At the centre of a compass needle, this cap holds the jewel that rides on the pivot, and clamps the pointer on its hub. From the pointer's top face, the pointer is 0.5 mm thick with a 4.23 mm hole, the hub below has a 4 mm bore, the 2.5 x 1.2 mm jewel must have its top at 1.0, and the window lies at 3.1, where 0.5 mm of free lift is wanted. A fixed 1.96 mm post reaches up to 0.8 below the face, and a sleeve, 3.2 mm outside and 2 mm inside, pushes the cap up from 3 mm below, against the window, with 1.5 N. It must be non-magnetic; 4,000 a year.

Two press fits on one axis call for a turned part, and free-cutting brass is non-magnetic and machines cleanly. All of it is cut in one chucking, which keeps the jewel true to the spigot.

The spigot is 4.03 mm across and 3 mm long, so it grips the hub's 4 mm bore with 0.03 mm of interference. An 8 mm flange, 2 mm thick, clamps the pointer. A 4 mm boss above it ends at 2.6, which leaves the 0.5 mm of lift.

The bore is drilled 2.4 mm and reamed from below to 2.48 mm, over 4 mm of depth. The jewel presses in and stops on the step where the reaming ends, at 1.0. The post has 0.26 mm of room all round in this bore, and the lift sleeve still finds a ring of brass, 0.36 mm wide, to push on.

CAD program (CadQuery, mm):

```python
"""Needle cap. Houses the jewel; its knurled spigot is pressed into the hub and clamps the pointer."""

import cadquery as cq

HUB_D = 8
CAP_H, BOSS_D, BOSS_H = 2, 4, 0.6
SPIGOT_L = 3
JEWEL_D = 2.5
JEWEL_HOLE = 4.5
PRESS = 0.03
FINE_PRESS = 0.02
REAM_STOCK = 0.1
REAM_SHORT = 0.5


def reamed(d, deep, tight=0):
    drill = d - REAM_STOCK
    ream = d - tight
    return (
        cq.Workplane("XZ")
        .polyline([
            (0, 0),
            (ream / 2, 0),
            (ream / 2, deep - REAM_SHORT),
            (drill / 2, deep - REAM_SHORT),
            (drill / 2, deep),
            (0, deep + 0.3 * drill),
        ])
        .close()
        .revolve(360, (0, 0, 0), (0, 1, 0))
    )


spigot = (BOSS_D + PRESS) / 2
cap = (
    cq.Workplane("XY")
    .circle(HUB_D / 2).extrude(CAP_H)
    .union(cq.Workplane("XY").circle(BOSS_D / 2).extrude(CAP_H + BOSS_H))
    .union(cq.Workplane("XY").circle(spigot).extrude(-SPIGOT_L))
    .faces("<Z").edges().chamfer(0.2)
    .cut(reamed(JEWEL_D, JEWEL_HOLE, FINE_PRESS).translate((0, 0, -SPIGOT_L)))
)

result = cap
```
